This is the middle layer of a small steering servo's case. It houses the motor and control board and carries away the motor's heat, about 1.2 W in air of 45 °C. We need 20,000 a year.

Datum: centre of the lower face, x along the body, z up.

- The layers above and below are 35.0 x 15.1 mm with R1 corners, and meet it at z = 12.9 and 0.
- Four 1.6 mm screws pass through at x ±15.8, y ±5.8 and clamp the stack.
- Motor: 12.0 mm diameter, axis at x = 7.9, hung from above, passing right through.
- Board: 15.4 x 12.7 x 0.8 mm, centred on x = -6.1, pushed up from below; its top stops at z = 2.4.
- A sensor hangs over the board within an 11.2 mm square centred on x = -7; its wires loop out to x = -16.05.
- A rubber grommet's neck, 5.2 mm wide, sits in the -x end up to z = 2.25.
- Two keys of the lower cover rise 1.45 mm at x = 15.25 to 16.25, within y ±2.6.

Heat decides the material: 6061-T6 aluminium conducts several hundred times better than a filled nylon. Most of the shape is one constant section, so it is extruded, sawn, milled from both ends and anodised black.

The motor's bore is milled to 12.1 mm, leaving 0.05 mm of air round the can and 1.5 mm of wall at the sides. The extruded void is 0.2 mm smaller a side there, so the cutter cleans up the whole cradle.

The bay beside it is 12.0 mm wide. A 12.9 mm recess milled from below leaves a step on each side, and the board's edges overlap it by 0.35 mm. That stops the board at z = 2.4 and also takes its heat.

An 8.1 mm wide passage runs on to both 1.2 mm end walls and makes room for the sensor's wires and the cover's keys. The screws get 1.8 mm holes with about 0.8 mm of metal at the thinnest place. The grommet's notch opens downward, so the grommet drops in with the board.

The model, in FreeCAD:

```python
"""Middle case. Heights count from the servo's base, 2.5 mm below the brief's datum."""

import FreeCAD as App
import Part
from FreeCAD import Vector

LENGTH = 35.0
WIDTH = 15.1
CORNER = 1.0
Z_CASE = 2.5
Z_DECK = 15.4
SCREW_X, SCREW_Y = 15.8, 5.8
SCREW_HOLE = 1.8
SEAM = 0.15
LEAD_IN = 0.3
GAP = 0.05
MOTOR_CENTRES = 6.95
OUTPUT_CENTRES = 7.95
X_OUT = -7.0
X_MID = X_OUT + OUTPUT_CENTRES
X_MOTOR = X_MID + MOTOR_CENTRES
END_WALL, SIDE_WALL, CASE_POST, CASE_FILLET = 1.2, 1.55, 1.75, 0.5
BAY_X1, CRADLE_D, CRADLE_STOCK = 2.5, 12.1, 0.2
BOARD_X, BOARD_L, BOARD_W, BOARD_T, BOARD_R, BOARD_PLAY, Z_BOARD = -6.1, 15.4, 12.7, 0.8, 1.1, 0.1, 4.1
LEAD_D = 1.2
Z_LEAD = Z_BOARD - LEAD_D / 2
NOTCH_H = 2.5  # squeezes the rubber round the lead by a fifth
NECK_W = 5.2


def case_screws():
    return [(i * SCREW_X, j * SCREW_Y) for i in (-1, 1) for j in (-1, 1)]


def upright_edges(shape):
    middle = (shape.BoundBox.ZMin + shape.BoundBox.ZMax) / 2
    return [e for e in shape.Edges if abs(e.CenterOfMass.z - middle) < 1e-4]


def rounded_box(length, width, height, radius, x, z):
    box = Part.makeBox(length, width, height, Vector(x - length / 2, -width / 2, z))
    return box.makeFillet(radius, upright_edges(box))


def case_outline():
    """The void of the aluminium extrusion: board bay, motor cradle and end pocket."""
    end, side = LENGTH / 2 - END_WALL, WIDTH / 2 - SIDE_WALL
    post_x, post_y = SCREW_X - CASE_POST, SCREW_Y - CASE_POST
    height = Z_DECK - Z_CASE
    void = Part.makeBox(2 * end, 2 * post_y, height, Vector(-end, -post_y, Z_CASE))
    bay = Part.makeBox(post_x + BAY_X1, 2 * side, height, Vector(-post_x, -side, Z_CASE))
    cradle = Part.makeCylinder(CRADLE_D / 2 - CRADLE_STOCK, height, Vector(X_MOTOR, 0, Z_CASE))
    void = void.fuse(bay).fuse(cradle).removeSplitter()
    posts = [
        e for e in upright_edges(void)
        if abs(e.CenterOfMass.x + post_x) < 1e-4 and abs(abs(e.CenterOfMass.y) - post_y) < 1e-4
    ]
    void = void.makeFillet(CASE_POST - CASE_FILLET, posts)
    corners = [
        e for e in upright_edges(void)
        if abs(e.CenterOfMass.x) > end - GAP or abs(e.CenterOfMass.y) > side - GAP
    ]
    return void.makeFillet(CASE_FILLET, corners)


case = rounded_box(LENGTH, WIDTH, Z_DECK - Z_CASE, CORNER, 0, Z_CASE)
rims = [e for e in case.Edges if min(abs(e.CenterOfMass.z - z) for z in (Z_CASE, Z_DECK)) < 1e-4]
case = case.makeChamfer(SEAM, rims)

# Void, bored motor cradle and the step that takes the board
case = case.cut(case_outline())
case = case.cut(Part.makeCylinder(CRADLE_D / 2, Z_DECK - Z_CASE, Vector(X_MOTOR, 0, Z_CASE)))
case = case.cut(
    Part.makeCone(CRADLE_D / 2, CRADLE_D / 2 + LEAD_IN, LEAD_IN, Vector(X_MOTOR, 0, Z_DECK - LEAD_IN))
)
case = case.cut(
    rounded_box(
        BOARD_L + 2 * BOARD_PLAY,
        BOARD_W + 2 * BOARD_PLAY,
        Z_BOARD + BOARD_T - Z_CASE,
        BOARD_R + BOARD_PLAY,
        BOARD_X,
        Z_CASE,
    )
)

# Grommet notch and screw holes
notch_corner = Vector(-LENGTH / 2 - 2 * END_WALL, -NECK_W / 2, Z_LEAD - NOTCH_H / 2)
case = case.cut(Part.makeBox(4 * END_WALL, NECK_W, NOTCH_H, notch_corner))
for x, y in case_screws():
    case = case.cut(Part.makeCylinder(SCREW_HOLE / 2, Z_DECK - Z_CASE + 2, Vector(x, y, Z_CASE - 1)))

result = case.removeSplitter()
Part.show(result)
```
